Two small ball bearings, 12 mm outside, take the thrust of a lead screw in an end plate, and something has to hold their outer rings in. The outer ring's flat face runs from 9.6 to 12 mm diameter and lies 2 mm below the plate's inner face; nothing may touch the inner ring or the 6.35 mm screw. The end plate reaches 12 mm above the screw's axis. Two rubber buffers in 8.2 mm pockets sit 12.5 to either side and 7 below that axis. M2.5 screws come through the plate from its outer side, so they need threads here. Peak thrust is 100 N, and the yearly need is 80.

A flat plate is enough, laser cut from 2 mm stainless sheet, which fills the depth and ends flush. Steel gives the M2.5 screws over four full turns of thread in that thickness. At peak thrust each of the three carries 33 N.

The 10.5 mm hole leaves 0.75 mm of clamp all round on the outer ring and stays clear of the inner one. The threads lie on a 9.6 radius, which leaves 3.1 mm of metal between thread and hole.

The outline is a triangle with corners rounded to 3 mm, one of them pointing down. A round ring over the same screws would reach 12.6 mm from the axis. That passes the plate's top edge, and it cuts into the buffer pockets, whose nearest edge is 10.2 mm away. The triangle's flat sides pass 2.4 mm clear of them.

The part in build123d (millimetres):

```python
"""Bearing retainer."""

import math
from build123d import *

Z = Vector(0, 0, 1)


def ring_of(radius, count, start=0):
    return [(radius * math.cos(math.radians(start + 360 * k / count)), radius * math.sin(math.radians(start + 360 * k / count))) for k in range(count)]


RETAINER_SCREWS = ring_of(9.6, 3, -90)
RETAINER_HOLE = 10.5
RETAINER_THICK = 2
RETAINER_CORNER = 3


def facing(way, points, across=None):
    """Places on a face that looks along way."""
    return [Location(Plane(origin=p, x_dir=across, z_dir=way)) for p in points]


def drill(way, points, d, deep):
    with Locations(*facing(way, points)):
        Cylinder(d / 2, deep, align=(Align.CENTER, Align.CENTER, Align.MAX), mode=Mode.SUBTRACT)


def retainer_outline(play=0):
    with BuildSketch() as outline:
        Polygon(*RETAINER_SCREWS, align=None)
        offset(amount=RETAINER_CORNER + play)
    return outline.sketch


with BuildPart() as retainer:
    extrude(retainer_outline(), amount=RETAINER_THICK)
    drill(-Z, [(0, 0, 0)], RETAINER_HOLE, RETAINER_THICK)
    drill(-Z, [(x, y, 0) for x, y in RETAINER_SCREWS], 2.5, RETAINER_THICK)

result = retainer.part
```
